This part closes the air cylinder of a spring-applied brake and carries what stands behind it. Datum: the cylinder's rear face, on the axis; angles from top, counter-clockwise seen from behind.

- Cylinder: bore Ø184, outside Ø232.8. Twelve M5 screws pass through on Ø220 from 15°; three M4 threads there at 60°, 180°, 300°. Its O-rings seal on this part: 184 x 2 in the last 2.7 mm of the bore, and 8 x 1.5 in the rear face round the release passage.
- A ring piston needs a Ø60 guide where its seal runs, 6.7 to 10.6 mm inside. Twenty springs on Ø114 push from 4 mm inside. A 4 mm pin at radius 72, 90° stops the piston turning.
- A Ø45 tube turns through the middle.
- M5 air ports: radius 72 at 192° (clamp), 101 at 120° (release). Earth screw M5: 101 at -30°.
- Motor leads Ø12: 101 at 0°. Drain Ø6: 101 at 180°.
- M3 threads: read head, 47.4 at 34° and 56°; cable guide, 44.5 at 100° and 280°; socket, 63.1 at -3.3° and 87.8 at -8.1°.
- Load 17.7 kN outward. Dry air; 200 a year.

The piston slides on this part's hub while its head runs in the cylinder, so hub and spigot must share an axis. Both are turned in one chucking from C45.

- The spigot fits the Ø184 bore and is 4 long. With the 5 flange, the plate is 9 thick where air and springs push.
- The 17.7 kN spreads over twelve M5 screws, about 1.5 kN each.
- The hub is Ø60 and reaches 8.5 beyond the spigot, which gives the piston's inner seal its running length. Its Ø47 bore clears the turning tube by 1.
- Springs bear on the flat inner face, so the plate needs no pockets. The piston's pin is pressed 5 deep into that face.
- The clamp port goes through all 9 into the cylinder. The release port lies outside the spigot and meets the cylinder's own passage.
- The M3 threads are 5.8 deep, in blind holes that end 1.7 short of the inner face, so no air leaks past their screws.
- Steel gives the earth screw a bare conducting seat.

The model, in build123d:

```python
"""Tilt end plate."""

import math
from dataclasses import dataclass
from build123d import *

PITCH = {3: 0.5, 4: 0.7, 5: 0.8, 6: 1, 8: 1.25, 10: 1.5, 12: 1.75}
TAP_DRILL = {3: 2.5, 4: 3.3, 5: 4.2, 6: 5, 8: 6.8, 10: 8.5, 12: 10.2}
CLEARANCE = {3: 3.4, 4: 4.5, 5: 5.5, 6: 6.6, 8: 9, 10: 11, 12: 13.5}
COUNTERBORE = {3: (6.5, 3.3), 4: (7.5, 4.3), 5: (9.5, 5.4), 6: (11, 6.5), 10: (18, 10.6)}
SINK = 2.24  # ISO 10642: head across, in diameters
G_EIGHTH, G_PITCH, G_DRILL = 9.73, 0.907, 8.8  # ISO 228 G1/8
DRILL_POINT = 140
FIT = 0.02  # off the radius of a spigot; coated and sliding ones lose more
BREAK, LEAD = 0.5, 1  # edge break, lead-in chamfer
UP, DOWN = (0, 0, 1), (0, 0, -1)


@dataclass(frozen=True)
class Holes:
    """Like holes in one face: their mouths, the way the face looks, and their sizes."""

    name: str
    at: tuple
    out: tuple
    d: float
    depth: float
    through: bool = False
    pitch: float = 0
    core: float = 0
    reamed: bool = False
    head: tuple = (0, 0)
    sink: float = 0

    @property
    def drilled(self):
        return self.depth if self.through else self.depth + (2 * self.pitch or 1.5 * self.reamed)

    @property
    def drill_d(self):
        return self.core or self.d - 0.2 * self.reamed

    def places(self, down=0.0):
        return [Plane(Vector(p) - Vector(self.out) * down, z_dir=self.out).location for p in self.at]


def tapped(name, m, at, out, depth, through=False):
    pitch, core = (G_PITCH, G_DRILL) if m == G_EIGHTH else (PITCH[m], TAP_DRILL[m])
    return Holes(name, tuple(at), out, m, depth, through, pitch, core)


def polar(r, angle, z=0.0):
    return (r * math.cos(math.radians(angle)), r * math.sin(math.radians(angle)), z)


@dataclass(frozen=True)
class Bolts:
    """A circle of screws: size, length, pitch circle, count and first angle."""

    name: str
    m: int
    length: float
    pcd: float
    count: int
    start: float = 0

    def at(self, z, on=Plane.XY):
        return tuple(tuple(on.from_local_coords(polar(self.pcd / 2, self.start + 360 * k / self.count, z))) for k in range(self.count))

    def clear(self, z, out, depth, sunk=False, sink=False):
        head = (COUNTERBORE[self.m][0], sunk) if sunk > 1 else COUNTERBORE[self.m] if sunk else (0, 0)
        return Holes(self.name, self.at(z), out, CLEARANCE[self.m], depth, True, head=head, sink=SINK * self.m * sink)

    def tapped(self, z, out, depth, through=False, on=Plane.XY):
        return tapped(self.name, self.m, self.at(z, on), out, depth, through)


BOX_LEAN = 22
NECK_R = 116.5
LEAD_R, LEAD_HOLE, DRAIN_HOLE = 101, 12, 6
CLAMP_PORT, RELEASE_PORT, EARTH_SPOT = (72, 192), (101, 120), (101, -30)
DRAIN_ANGLE = 180
FOIL_T = 0.5
RING_T = 0.8
DISC_PITCH = FOIL_T + RING_T
PISTON_L = 15
PISTON_BORE_R = 30
PISTON_GAP = 0.2
END_SPIGOT_L = 4
END_HUB_L = 8.5
CYLINDER_L = PISTON_GAP + PISTON_L + END_SPIGOT_L
SPRING_D = 14
PACK_DOWEL = (4, 10)
PISTON_PIN_SPOT = (72, 90)  # a pin in the end plate keeps the piston from dragging its springs round
HUB_BORE_R = 23.5
HEAD_SIZE, HEAD_R, HEAD_SCREW_STEP, TILT_HEAD_ANGLE = (16.5, 36, 10), 46.5, 18, 45


@dataclass(frozen=True)
class Clamp:
    """The sizes of one clamp. Hub, band and rim are pairs of radii; the spokes are those of a disc and of a plate."""

    discs: int
    hub: tuple
    band: tuple
    rim: tuple
    spokes: tuple
    head_r: float
    flange_t: float
    hub_bolts: Bolts
    rim_bolts: Bolts
    springs: Bolts
    ways: tuple = ()  # holes along the axis, as (name, radius, angle, diameter)

    @property
    def pack_t(self):
        return self.discs * DISC_PITCH

    @property
    def back(self):
        """From the seat to the end plate's back."""
        return self.pack_t + CYLINDER_L + self.flange_t

    @property
    def cage_bolts(self):
        """They hold the springs between end plate and cylinder, while the clamp is off its machine."""
        return Bolts("cage screws", 4, 12, self.rim_bolts.pcd, 3, 60)


TILT_CLAMP = Clamp(3, (28, 43), (68, 75), (104, NECK_R - 0.1), (14, 20), 92, 5, Bolts("disc screws", 6, 12, 74, 16), Bolts("cylinder screws", 5, 35, 220, 12, 15), Bolts("spring pockets", SPRING_D, 0, 114, 20),
                   (("motor leads", LEAD_R, 0, LEAD_HOLE), ("drain", LEAD_R, DRAIN_ANGLE, DRAIN_HOLE)))
ROTARY_CLAMP = Clamp(2, (24, 35.5), (58, 66), (84.5, 94), (10, 10), 84, 6, Bolts("disc screws", 5, 12, 60, 12), Bolts("cylinder screws", 4, 40, 178, 12, 15), Bolts("spring pockets", SPRING_D, 0, 110, 16))
LEG_R = 44.5
CONNECTOR_U = (52, 82)
CONNECTOR_V = (-50, -22)
GUIDE_BOLTS = Bolts("guide screws", 3, 16, 2 * LEG_R, 2, 100)


def chamfered(section):
    """The corners of a half section: (radius, z), or (radius, z, chamfer)."""
    points = []
    for before, here, after in zip([section[-1], *section], section, [*section[1:], section[0]]):
        corner = Vector(*here[:2])
        ends = [corner + (Vector(*p[:2]) - corner).normalized() * here[2] for p in (before, after)] if len(here) > 2 else [corner]
        points += [(p.X, p.Y) for p in ends]
    return points


def half_section(section):
    with BuildSketch(Plane.XZ) as sketch:
        with BuildLine():
            Polyline(*chamfered(section), close=True)
        make_face()
    return sketch.sketch


def hole_shape(h):
    r, core = h.d / 2, h.drill_d / 2
    mouth = [(h.head[0] / 2, 0), (h.head[0] / 2, -h.head[1]), (r, -h.head[1])] if h.head[0] else [(h.sink / 2, 0), (r, r - h.sink / 2)] if h.sink else [(r, 0)]
    pilot = [(core, -h.depth), (core, -h.drilled)] if h.drilled > h.depth else []
    point = 0 if h.through else core / math.tan(math.radians(DRILL_POINT / 2))
    with BuildPart() as hole:
        revolve(half_section([(0, 0), *mouth, (r, -h.depth), *pilot, (0, -h.drilled - point)]), Axis.Z)
    return hole.part


def drill(*groups):
    for holes in groups:
        shape = hole_shape(holes)
        with Locations(*holes.places()):
            add(shape, mode=Mode.SUBTRACT)


def turned(section, *holes):
    """A ring or shaft: its half section revolved, then drilled."""
    with BuildPart() as part:
        revolve(half_section(section), Axis.Z)
        drill(*holes)
    return part.part


def dowel_holes(dowel, at, out, depth, through=False):
    return Holes("dowel", tuple(at), out, dowel[0], depth, through, reamed=True)


def head_points(angle, z):
    return tuple(tuple(Vector(HEAD_R, side * HEAD_SCREW_STEP / 2, z).rotate(Axis.Z, angle)) for side in (1, -1))


def ways(clamp, z, out, depth):
    return [Holes(name, (polar(r, angle, z),), out, d, depth, True) for name, r, angle, d in clamp.ways]


CONNECTOR_SPOTS = [(CONNECTOR_U[0] + 5, CONNECTOR_V[1] - 5), (CONNECTOR_U[1] - 6, CONNECTOR_V[0] + 6)]
PISTON_PIN = dowel_holes(PACK_DOWEL, [polar(*PISTON_PIN_SPOT, -END_SPIGOT_L)], DOWN, PACK_DOWEL[1] / 2)


def end_plate_section(clamp):
    hub, spigot, rim = -END_SPIGOT_L - END_HUB_L, clamp.head_r - FIT, clamp.rim[1]
    return [
        (HUB_BORE_R, hub, BREAK), (PISTON_BORE_R, hub, LEAD), (PISTON_BORE_R, -END_SPIGOT_L), (spigot, -END_SPIGOT_L, 0.3), (spigot, 0),
        (rim, 0, BREAK), (rim, clamp.flange_t, 0.3), (HUB_BORE_R, clamp.flange_t, BREAK),
    ]


def end_screws(clamp):
    """The holes of the cylinder screws and the cage screws; only the rotary clamp has their heads sunk, and on this plate they stand on the flange."""
    return [bolts.clear(clamp.flange_t, UP, clamp.flange_t, sunk=clamp is ROTARY_CLAMP) for bolts in (clamp.rim_bolts, clamp.cage_bolts)]


def end_port(name, clamp, spot):
    return tapped(name, 5, [polar(*spot, clamp.flange_t)], UP, clamp.flange_t + END_SPIGOT_L * (spot[0] < clamp.head_r), True)


TILT_AIR_PORTS = [end_port("clamp air", TILT_CLAMP, CLAMP_PORT), end_port("release air", TILT_CLAMP, RELEASE_PORT)]
END_EARTH = end_port("earth screw", TILT_CLAMP, EARTH_SPOT)
TILT_END_HOLES = [
    *end_screws(TILT_CLAMP), *TILT_AIR_PORTS, END_EARTH, PISTON_PIN, *ways(TILT_CLAMP, TILT_CLAMP.flange_t, UP, TILT_CLAMP.flange_t),
    tapped("read head, guide and socket", 3, [*head_points(TILT_HEAD_ANGLE, TILT_CLAMP.flange_t), *GUIDE_BOLTS.at(TILT_CLAMP.flange_t),
                                              *[tuple(Vector(u, v, TILT_CLAMP.flange_t).rotate(Axis.Z, BOX_LEAN)) for u, v in CONNECTOR_SPOTS]], UP, 5.8),
]
HEAD_HOLES = Holes("read head", head_points(0, HEAD_SIZE[2]), UP, CLEARANCE[3], HEAD_SIZE[2], True, head=(COUNTERBORE[3][0], 6.5))


def make_read_head():
    with BuildPart() as head:
        with BuildSketch():
            with Locations((HEAD_R, 0)):
                RectangleRounded(*HEAD_SIZE[:2], 1.5)
        extrude(amount=HEAD_SIZE[2])
        drill(HEAD_HOLES)
    return head.part


head = make_read_head()

result = turned(end_plate_section(TILT_CLAMP), *TILT_END_HOLES)
```
